- Wanted: the impeller of a small pump that both sucks and propels a pool robot. Duty: 71 L/min at 6.3 kPa and 2,700 rpm, clockwise seen from above.
- Datum: the pump's floor, heights upward. Water enters through a 28 mm eye in it.
- The surrounding scroll comes no nearer than 23 mm to the axis. A seal boss hangs from the lid down to 14.6 mm.
- The motor's shaft comes from above: 3.175 mm in diameter, with a flat that leaves 2.7 mm. The flat runs from the shaft's end, at 4.5 mm, up to 12 mm.
- A clip groove lies just below 6.5 mm.
- Torque: 0.042 N m, at most 0.052.
- Water with fine grit that has passed a 180 µm mesh; 40,000 a year.

At 2,700 rpm a 38 mm impeller has a tip speed of 5.4 m/s. With five blades swept back at 23° and about 11 mm high, the ideal pressure at 71 L/min is some 15 kPa. Slip and leakage take much of that; whether 6.3 kPa remains is to be tested.

The impeller is half open: a 1.8 mm back plate above, bare blades below. It then moulds in one piece without slides, and fine grit passes the 0.7 mm gap to the floor. The back clears the seal boss by 1.1 mm.

The bore is D-shaped and 0.03 mm under the shaft's size, a light press fit. It seats on the end of the flat, which fixes the height, and a clip below the hub keeps it on. The flat drives over 5.3 mm. At 0.052 N m the pressure there is about 15 MPa, so I choose polypropylene with 30 % glass, which creeps less than the plain grade.

The part in FreeCAD (millimetres):

```python
"""Impeller. Half open, with backswept blades; it turns clockwise, seen from above. The shaft's flat drives it, and an E-clip keeps it on.

Z runs up from the ground under the robot: the pump's floor, the brief's datum, lies at z = 135.5.
"""

import math
import FreeCAD as App
import Part
from FreeCAD import Vector

FINE_DRAFT = 0.6  # degrees, on the blades, the hub and the plate's rim; the bore has none
IMPELLER_D, IMPELLER_Z, IMPELLER_HUB_Z, IMPELLER_SEAT_Z = 38, (136.2, 149), 142.2, 147.5  # the end of the shaft's flat is its seat
BLADES, BLADE_ROOT_R, BLADE_ANGLE = 5, 8.5, 23
MOTOR_SHAFT_D = 3.175
MOTOR_FLAT = 2.7


def tan(degrees):
    return math.tan(math.radians(degrees))


def polar(r, degrees):
    return r * math.cos(math.radians(degrees)), r * math.sin(math.radians(degrees))


def left(points, by):
    """A line of points moved to its left."""
    out, n = [], len(points)
    for k, (u, v) in enumerate(points):
        sides = [(points[i], points[i + 1]) for i in (k - 1, k) if 0 <= i < n - 1]
        normals = [Vector(a[1] - b[1], b[0] - a[0], 0).normalize() for a, b in sides]
        way = (normals[0] + normals[-1]) * (1 / (1 + normals[0].dot(normals[-1])))
        out.append((u + by * way.x, v + by * way.y))
    return out


def post(x, y, d, z0, z1, draft=FINE_DRAFT):
    """A boss or a cored hole, d across at z0, which narrows toward z1."""
    base, way, high = Vector(x, y, z0), Vector(0, 0, z1 - z0), abs(z1 - z0)
    if draft:
        return Part.makeCone(d / 2, d / 2 - high * tan(draft), high, base, way)
    return Part.makeCylinder(d / 2, high, base, way)


def about_z(shape, *angles):
    return [shape.rotated(Vector(0, 0, 0), Vector(0, 0, 1), angle) for angle in angles]


def curved_wall(points, z0, z1, thick):
    """An upright wall on the left of a line, so thick at its free edge, z1, and thicker toward z0."""
    steps = [0.0]
    for a, b in zip(points, points[1:]):
        steps.append(steps[-1] + math.dist(a, b))
    wires = []
    for z, more in ((z0, abs(z1 - z0) * tan(FINE_DRAFT)), (z1, 0)):
        line = [Vector(x, y, 0) for x, y in points]
        start = line[0] + (line[0] - line[1]).normalize() * more
        end = line[-1] + (line[-1] - line[-2]).normalize() * more
        line = [start, *line[1:-1], end]
        faces = [[Vector(x, y, z) for x, y in left([(p.x, p.y) for p in line], by)] for by in (-more, thick + more)]
        edges = []
        for face in faces:
            curve = Part.BSplineCurve()
            curve.interpolate(Points=face, Parameters=steps)
            edges.append(curve.toShape())
        wires.append(Part.Wire([
            edges[0],
            Part.LineSegment(faces[0][-1], faces[1][-1]).toShape(),
            edges[1],
            Part.LineSegment(faces[1][0], faces[0][0]).toShape(),
        ]))
    return Part.makeLoft(wires, True, True)


low, top = IMPELLER_Z
radii = [BLADE_ROOT_R + k * (IMPELLER_D / 2 - 0.3 - BLADE_ROOT_R) / 5 for k in range(6)]
blade = curved_wall([polar(r, math.degrees(math.log(r / BLADE_ROOT_R) / tan(BLADE_ANGLE))) for r in radii], top - 1, low, 1.3)

impeller = post(0, 0, IMPELLER_D, top, top - 1.8)
impeller = impeller.multiFuse([
    *about_z(blade, *range(0, 360, 360 // BLADES)),
    post(0, 0, 7.6, top - 1, IMPELLER_HUB_Z),
]).removeSplitter()

bore = post(0, 0, MOTOR_SHAFT_D - 0.03, IMPELLER_HUB_Z, IMPELLER_SEAT_Z, 0)
flat = Part.makeBox(2, 4, IMPELLER_SEAT_Z - IMPELLER_HUB_Z, Vector(MOTOR_FLAT - MOTOR_SHAFT_D / 2, -2, IMPELLER_HUB_Z))
impeller = impeller.cut(bore.cut(flat))
impeller = impeller.cut(post(0, 0, MOTOR_SHAFT_D - 0.03, IMPELLER_SEAT_Z, top, 0))
impeller = impeller.cut(post(0, 0, MOTOR_SHAFT_D + 0.7, top, top - 0.9, 45))

result = impeller.removeSplitter()
Part.show(result)
```
